- Connects a round disc on a robot's wrist to the fork that carries a paper cup, and sets the fork lower than the wrist.
- Datum: centre of the disc's front face, x forward, y up.
- Disc: Ø76. Two M4 screws come through it at y = 0, 8 to each side, and reach 7 beyond its face.
- Fork: its stem ends in a flat face at x = 80, centred at y = -35, 34 wide and 10 high. Two M4 screws, also 8 to each side, reach 7 out of it.
- The cup stands round x = 152 and may be 90 across.
- The fork works close to the counter, so nothing may hang below y = -45.
- Load: 7 N at the cup, and an occasional knock of 50 N there.
- Splashed, wiped daily. 300 a year.

Two parallel end faces, 80 apart and 35 offset, need a cranked bar. I keep the fork stem's 34 x 10 section throughout, so the joint is flush and the underside stays at y = -40.

Bending 10 thick 6061-T6 this tightly would risk cracks. The crank is therefore milled as a profile from plate, turned over and faced to 34. It runs 6 straight out from the disc, drops at 60°, then runs level to the fork. The bends have 8.5 inside and 18.5 outside radii, which keep the thickness even and leave no corner to trap dirt.

A 50 N knock at the cup gives 50 x 0.152 = 7.6 Nm at the disc. The section modulus is 34 x 10² / 6 = 567 mm³, so the stress is 13 MPa. Each end has two M4 threads, 16 apart and 8.5 deep, for the 7 mm of screw that arrives. The neck is tumbled and painted.

The part in CadQuery (millimetres):

```python
"""Fork neck."""

from math import cos, radians, sin, tan
import cadquery as cq

DRILL_POINT = 140
PITCH = {2: 0.4, 2.5: 0.45, 3: 0.5, 4: 0.7, 5: 0.8, 6: 1, 20: 1.5}
NECK_WIDTH = 34
NECK_STUB = 14
NECK_DROP = 35
NECK_SLOPE = 60
NECK_BEND = 8.5
NECK_END = 80
NECK_SCREWS = 16
FORK_THICKNESS = 10


def polar(radius, angle):
    return radius * cos(radians(angle)), radius * sin(radians(angle))


def circle_of(count, diameter, start=0):
    return [polar(diameter / 2, start + k * 360 / count) for k in range(count)]


def tapped_hole(d, depth):
    """A threaded hole going down from the origin, with its core drilled two pitches deeper."""
    core = round(d - PITCH[d], 2)
    core_depth = depth + 2 * PITCH[d]
    point = core / 2 / tan(radians(DRILL_POINT / 2))
    outline = [
        (0, 0),
        (d / 2, 0),
        (d / 2, -depth),
        (core / 2, -depth),
        (core / 2, -core_depth),
        (0, -core_depth - point),
    ]
    return cq.Workplane("XZ").polyline(outline).close().revolve(360, (0, 0, 0), (0, 1, 0))


def neck_body():
    """The cranked neck, drawn with x along the tool axis and y up."""
    half, run = FORK_THICKNESS / 2, NECK_DROP / tan(radians(NECK_SLOPE))
    mitre = half * tan(radians(NECK_SLOPE / 2))
    upper = [(0, half), (NECK_STUB + mitre, half), (NECK_STUB + run + mitre, half - NECK_DROP), (NECK_END, half - NECK_DROP)]
    lower = [(0, -half), (NECK_STUB - mitre, -half), (NECK_STUB + run - mitre, -half - NECK_DROP), (NECK_END, -half - NECK_DROP)]
    body = cq.Workplane("XY").polyline(lower + upper[::-1]).close().extrude(NECK_WIDTH / 2, both=True)
    for (a, b), radius in (((upper[2], lower[1]), NECK_BEND), ((upper[1], lower[2]), NECK_BEND + FORK_THICKNESS)):
        corners = cq.selectors.NearestToPointSelector((*a, 0)) + cq.selectors.NearestToPointSelector((*b, 0))
        body = body.edges(corners).fillet(radius)
    return body


neck = neck_body()

# end threads
thread = tapped_hole(4, 8.5).val()
ends = (
    cq.Plane(origin=(0, 0, 0), xDir=(0, 0, 1), normal=(-1, 0, 0)),
    cq.Plane(origin=(NECK_END, -NECK_DROP, 0), xDir=(0, 0, 1), normal=(1, 0, 0)),
)
for end in ends:
    threads = (
        cq.Workplane(end)
        .pushPoints(circle_of(2, NECK_SCREWS))
        .eachpoint(lambda spot: thread.moved(spot), useLocalCoordinates=True)
    )
    neck = neck.cut(threads)

result = neck
```
